Behind a robot's wire feeder, a 28 mm conduit has to be held so that its pull does not reach the feeder's fittings. Datum: on the shelf's top face, in its middle plane; x forward, z up.

- Shelf: a tail 60 mm wide that ends at x = −292, with M6 threads at (−238, −6) and (−278, −6).
- Conduit clamp: a bought block 30 × 59 mm with two M6 screws 40 mm apart. Its centre is at x = −396, z = 100, leaning 12° from upright, with its top to the rear. The conduit's axis runs 21 mm off the clamp's foot and must lie within 2 mm of the middle plane.
- Pull at the clamp: 50 N in any direction, reversing as the arm moves.
- Hands and cables touch the edges.
- 400 a year.

The clamp sits behind and above the shelf's end, so the part is a flat foot with an upright web that reaches back. One blank of 6 mm steel, laser cut and bent once, does it without a weld.

The web's clamp face lies at y = 22. With 21 mm from the clamp's foot to the conduit, the conduit runs 1 mm off the middle plane. The foot is 64 mm long and 52 mm wide over the bend, which fits on the tail.

A sideways pull is the worst case, as it bends the web across its thickness. Above the foot's rear end the web is about 31 mm high, and 50 N × 106 mm gives some 28 MPa in bending. The pull also acts some 70 mm above the middle of that section and twists it, which adds about 11 MPa of shear. Together that is some 34 MPa, low for S235 even when it reverses. Six millimetres also gives the M6 clamp threads six turns. The corners are rounded and the piece is tumbled, for hands and cables. The foot's two free corners and the web's front top corner have a radius of 5 mm, as tumbling alone would leave them pointed. The inside corner where the web leaves the foot's rear end has 3 mm, as the stress is highest there and a sharp corner could start a crack when the pull reverses.

The model, in CadQuery:

```python
"""Hose arm."""

import math
import cadquery as cq

CLEAR = {3: 3.4, 4: 4.5, 5: 5.5, 6: 6.6, 8: 9, 10: 11, 16: 18}  # clearance holes

T, R, Y, FOOT = 6, 6, 22, 46
FRONT, REAR = -226, -290
CORNER = 5  # radius of the foot's free corners and the web's front top one
HOSE_WEB = [(REAR, 15, 3), (-462, 56, 5), (-436, 126, 8), (-372, 140, 8), (-338, 92, 8), (-330, 52, 10), (-262, 42, 20), (FRONT, 22, CORNER)]  # heights above the shelf
CLAMP_SCREWS, CLAMP_X, CLAMP_Z, CLAMP_LEAN = 40, -396, 100, -12  # DIN 3015 pipe clamp
CLAMP_TAP = 6
HOSE_ARM_SCREWS = [(FRONT - 12, -6), (REAR + 12, -6)]

bend = R + T
mid = R * math.sqrt(0.5)
foot = (
    cq.Workplane("YZ", origin=(REAR, 0, 0))
    .moveTo(Y - FOOT, 0)
    .lineTo(Y + T - bend, 0)
    .tangentArcPoint((Y + T, bend), relative=False)
    .lineTo(Y, bend)
    .threePointArc((Y - R + mid, bend - mid), (Y - R, T))
    .lineTo(Y - FOOT, T)
    .close()
    .extrude(FRONT - REAR)
    .edges("|Z")
    .fillet(CORNER)  # the foot's free corners
)

web = (
    cq.Workplane("XZ", origin=(0, Y, 0))
    .polyline([(FRONT, bend), (REAR, bend)] + [(x, z) for x, z, r in HOSE_WEB])
    .close()
    .extrude(-T)
)
for x, z, r in HOSE_WEB:
    web = web.edges("|Y").edges(cq.selectors.NearestToPointSelector((x, Y + T / 2, z))).fillet(r)

screw_holes = cq.Workplane("XY").pushPoints(HOSE_ARM_SCREWS).circle(CLEAR[6] / 2).extrude(T)

clamp_taps = (
    cq.Workplane("XZ", origin=(CLAMP_X, Y, CLAMP_Z))
    .transformed(rotate=(0, 0, -CLAMP_LEAN))
    .pushPoints([(0, -CLAMP_SCREWS / 2), (0, CLAMP_SCREWS / 2)])
    .circle(CLAMP_TAP / 2)
    .extrude(-T)
)

result = foot.union(web).cut(screw_holes).cut(clamp_taps)
```
